Rearmost deck of a round drive pack that carries a long arm. It bolts to an adapter behind and bears the electronics in front. Radii from the axis, angles from the top, anticlockwise as seen from the front.

- Adapter: ring 206 to 216 mm across, 3 high, which centres the deck; 8 mm dowel at radius 114, 90°; M8 screws at radius 114, at 0°, ±24°, 180° and 180 ± 24°, reaching 12 mm past its face.
- Front: six M8 tie rods at radius 78, from 30° in 60° steps, with spacers whose 12 mm spigots are 2.5 long.
- Ten circuit boards, from 0° in 36° steps: M3 at radius 97, and at 147 out and 39 to each side.
- Five modules at radius 76, 60° to 300°: M3, 21 to each side.
- Covers: M4 into the rim at ±54° and ±126°.
- Leads and a long socket pass the middle, 120 mm wide.

Bending: 420 N m, any direction. Five a year.

The part is a flat ring, so I laser-cut its rim and its middle from 12 mm 6061 plate. The groove, the seats and the dowel's slot are then milled, and all threads drilled and tapped. 12 mm gives the adapter's M8 screws one and a half diameters of thread. The 420 N m loads the worst of them by about 2.3 kN, when it acts across the two groups of three.

The outermost board screws lie at 152 mm radius, so the rim is at 156. The middle opening is 124 mm.

A groove, 202 to 216 mm across and 3.5 deep, takes the adapter's ring on its outside. The ring centres the plate, so the dowel must only clock it: its slot runs 0.5 mm each way toward the axis, and the two can't fight. The tie rods screw in under 12 mm spigot seats, 3 deep, which leave 9 mm of thread. Forty M3 threads, 8 deep, hold boards and modules, and four M4 in the rim hold the covers.

The part in build123d (millimetres):

```python
"""Back plate. Its rear face lies at z = 48; z points forward, and x to the top."""

import math
from collections import namedtuple
from build123d import *

JOINTS = 10
TIGHT = 0.02
LEAD_IN = 0.5
DOWEL_FREE = 0.5  # each way along its slot, for a dowel beside a pilot
THREAD_PITCH = {2.5: 0.45, 3: 0.5, 4: 0.7, 5: 0.8, 6: 1, 8: 1.25, 10: 1.5, 12: 1.75, 16: 2, 20: 2.5, 24: 3}
TAP_DRILL = {2.5: 2.05, 3: 2.5, 4: 3.3, 5: 4.2, 6: 5, 8: 6.8, 10: 8.5, 12: 10.2, 16: 14, 20: 17.5, 24: 21}
X, Y, Z = Vector(1, 0, 0), Vector(0, 1, 0), Vector(0, 0, 1)
BELOW = (Align.CENTER, Align.CENTER, Align.MAX)
FLIP = Rot(180, 0, 0)


def at(x, y, z, way=Z):
    """A place whose z axis points along way."""
    return Plane((x, y, z), x_dir=Y if abs(way.X) > 0.9 else X - way * way.X, z_dir=way).location


def polar(r, angle):
    return r * math.cos(math.radians(angle)), r * math.sin(math.radians(angle))


def ring(place, d, count, z=0, start=None):
    """Places on a bolt circle; the first lies half a step from x."""
    start = 180 / count if start is None else start
    return [place * Rot(0, 0, start + 360 * k / count) * Pos(d / 2, 0, z) for k in range(count)]


def shifted(places, z):
    return [p * Pos(0, 0, z) for p in places]


def outline(points, plane=Plane.XY):
    """A face from its corners; a third number is the radius of the arc that leads to that corner, plus for clockwise."""
    edges = []
    for a, b in zip(points, [*points[1:], points[0]]):
        p, q = Vector(*a[:2]), Vector(*b[:2])
        if len(b) == 2:
            edges.append(Edge.make_line(p, q))
        else:
            rise = abs(b[2]) - math.sqrt(max(b[2] ** 2 - (q - p).length ** 2 / 4, 0))
            edges.append(Edge.make_three_point_arc(p, (p + q) / 2 + Z.cross(q - p).normalized() * math.copysign(rise, b[2]), q))
    face = Face(Wire(edges))
    return plane * (face if face.normal_at().Z > 0 else -face)


def hull(a, ra, b, rb):
    """The corners of the outline round two circles that lie on x at a and b."""
    s = (ra - rb) / (b - a)
    c = math.sqrt(1 - s * s)
    return [(a + ra * s, -ra * c, -ra), (b + rb * s, -rb * c), (b + rb, 0, -rb), (b + rb * s, rb * c, -rb), (a + ra * s, ra * c), (a - ra, 0, -ra)]


def turn(points, place=Location(), mode=Mode.ADD):
    """Revolves a half section of (radius, z) about the place's z axis."""
    revolve(place * outline(points, Plane.XZ), Axis(place), mode=mode)


def drill(places, d, depth):
    with Locations(*places):
        Cylinder(d / 2, depth, align=BELOW, mode=Mode.SUBTRACT)


def tap(places, m, depth):
    """Blind threads, with the core hole three pitches deeper."""
    drill(places, m, depth)
    drill(places, TAP_DRILL[m], depth + 3 * THREAD_PITCH[m])


def lead_in(places, d, edge=LEAD_IN):
    """Chamfers the mouths of holes."""
    with Locations(*places):
        Cone(d / 2 - edge, d / 2 + edge, 2 * edge, align=BELOW, mode=Mode.SUBTRACT)


def slab(points, plane, a, b, corner=0, mode=Mode.ADD, taper=0):
    """An outline on a plane, extruded from a to b along the plane's normal."""
    face = outline(points)
    face = face.fillet_2d(corner, face.vertices()) if corner else face
    extrude(plane.offset(a) * face, b - a, dir=plane.z_dir, mode=mode, taper=taper)


def dowel_slot(place, d, depth):
    """A pilot centres the piece and the dowel only clocks it, so its slot lies along x, toward the pilot."""
    r = d / 2 + TIGHT
    slab(hull(-DOWEL_FREE, r, DOWEL_FREE, r), Plane(place), -depth, 0, mode=Mode.SUBTRACT)
    slab(hull(-DOWEL_FREE, r + LEAD_IN, DOWEL_FREE, r + LEAD_IN), Plane(place * FLIP), 0, LEAD_IN, mode=Mode.SUBTRACT, taper=45)


def rectangle(x0, x1, y0, y1):
    return [(x0, y0), (x1, y0), (x1, y1), (x0, y1)]


TIE_R = 78
TIES = 6
ADAPTER_H = 48
ADAPTER_PCD = 228
ADAPTER_PILOT, PILOT_GROOVE, PACK_PILOT_H = 216, 7, 3  # a ring on the adapter centres the back plate, and a dowel clocks it
ADAPTER_DOWEL = Rot(0, 0, 90) * Pos(ADAPTER_PCD / 2, 0, ADAPTER_H)
Plate = namedtuple("Plate", "z t r hole")
BACK_PLATE = Plate(ADAPTER_H, 12, 156, 124)
THRUST_PLATE = Plate(270, 16, 142, 124)
BOARDS = JOINTS
STANDOFF = 10
BOARD_HOLES = [(97, 0), (147, -39), (147, 39)]
BOARD_PLACES = [Rot(0, 0, 360 / BOARDS * k) * Pos(0, 0, BACK_PLATE.z + BACK_PLATE.t + STANDOFF) for k in range(BOARDS)]
STANDOFFS = [b * Pos(x, y, -STANDOFF) for b in BOARD_PLACES for x, y in BOARD_HOLES]
MODULE_SCREW_Y = 21
MODULES = [Rot(0, 0, 60 * k) * Pos(76, 0, BACK_PLATE.z + BACK_PLATE.t) for k in range(1, 6)]
MODULE_SCREWS = [m * Pos(0, s * MODULE_SCREW_Y) for m in MODULES for s in (-1, 1)]
ADAPTER_SCREWS = [Pos(*polar(ADAPTER_PCD / 2, a + s), 0) * FLIP for s in (0, 180) for a in (-24, 0, 24)]
SPIGOT_D = 12
SPIGOT_L = 2.5


def radial(r, z, angles):
    return [Rot(0, 0, a) * at(r, 0, z, X) for a in angles]


SHELL_ANGLES = (-54, 54, 126, 234)
SHELL_SCREWS = {p: radial(p.r + 4, p.z + p.t / 2, SHELL_ANGLES) for p in (BACK_PLATE, THRUST_PLATE)}


def ties(z):
    return ring(Location(), 2 * TIE_R, TIES, z)


def bulkhead(p):
    turn(rectangle(p.hole / 2, p.r, p.z, p.z + p.t))


def fitted(places, d, depth):
    """Reamed or bored holes with a lead-in."""
    drill(places, d, depth)
    lead_in(places, d)


p = BACK_PLATE
with BuildPart() as plate:
    bulkhead(p)
    drill(ties(p.z + p.t) + shifted(ADAPTER_SCREWS, -p.z), 8, p.t)
    fitted(ties(p.z + p.t), SPIGOT_D, SPIGOT_L + 0.5)
    turn(rectangle(ADAPTER_PILOT / 2 - PILOT_GROOVE, ADAPTER_PILOT / 2, p.z, p.z + PACK_PILOT_H + 0.5), mode=Mode.SUBTRACT)
    dowel_slot(ADAPTER_DOWEL * FLIP, 8, p.t)
    tap(STANDOFFS + MODULE_SCREWS, 3, 8)
    tap(shifted(SHELL_SCREWS[p], -4), 4, 8)

result = plate.part
```
